- Sits where a vise cylinder bolts to the end of a saw's bed. It guides the piston rod, keeps the rod seal in and centres the cylinder on the bed.
- Datum: the joint between bed and cylinder, on the rod's axis; z into the cylinder.
- Rod: 30 mm, chromed, 205 mm stroke at up to 48 mm/s.
- Cylinder side: a 40 mm bore, 13 mm deep. A 30 x 40 x 8 mm seal fills its inner end, from z 5.
- Bed side: a 45 mm bore down to z -16, then a 34 mm hole.
- A metal-cased wiper, 30 x 38 x 5 mm, must face the bed's inside, where chips and coolant fall.
- The cylinder's end must seat on the bed's face.
- Oil at up to 20 bar acts on the seal. Annual quantity: 400.

Four jobs meet on one axis, so they share one turned ring. It is bronze because a chromed rod slides in it. Bore, wiper seat and outside are cut in one chucking from tube, which keeps them concentric.

- The bore is 30.08 mm and guides the rod over 15.9 mm.
- A 39.96 mm spigot, 5 mm long, enters the cylinder and stops at the seal. A 44.96 mm pilot enters the bed, so the two are centred on each other.
- The pilot is 15.9 mm long in a 16 mm bore. The 0.1 mm left over lets the cylinder seat on the bed.
- Oil on the seal pushes with 550 mm² x 2.0 = 1.1 kN. The bush then rests on the step round the 34 mm hole, at 1,100 / 384 mm² = 3 MPa, so it needs no screws.
- The wiper is pressed into a 38 mm recess in the outer end. The same step keeps it in.

The model, in build123d:

```python
"""Gland bush."""

from build123d import *

RAM_ROD = 30
GLAND_BUSH_L = 5
WIPER_L = 5
GLAND_D = 40
GLAND_PILOT_D = 45
GLAND_PILOT_L = 16


def outline(points, plane=Plane.XY):
    """A closed sketch through (u, v) or (u, v, corner radius)."""
    with BuildSketch(plane) as sketch:
        Polygon(*[p[:2] for p in points], align=None)
        for u, v, radius in (p for p in points if len(p) == 3 and p[2]):
            fillet(sketch.vertices().sort_by_distance((u, v, 0))[0], radius)
    return sketch.sketch


def turned(points, mode=Mode.ADD, at=Location()):
    """An outline in (radius, z), revolved about z."""
    plane = Plane(at)
    revolve(outline(points, Plane(plane.origin, x_dir=plane.x_dir, z_dir=-plane.y_dir)), Axis(plane.origin, plane.z_dir), mode=mode)


r, wiper, pilot, spigot, end = RAM_ROD / 2 + 0.04, RAM_ROD / 2 + 4, GLAND_PILOT_D / 2 - 0.02, GLAND_D / 2 - 0.02, 0.1 - GLAND_PILOT_L
with BuildPart() as part:
    turned([(r, end + WIPER_L), (wiper, end + WIPER_L), (wiper, end), (pilot - 0.5, end), (pilot, end + 0.5), (pilot, 0), (spigot, 0), (spigot, GLAND_BUSH_L), (r, GLAND_BUSH_L)])

result = part.part
```
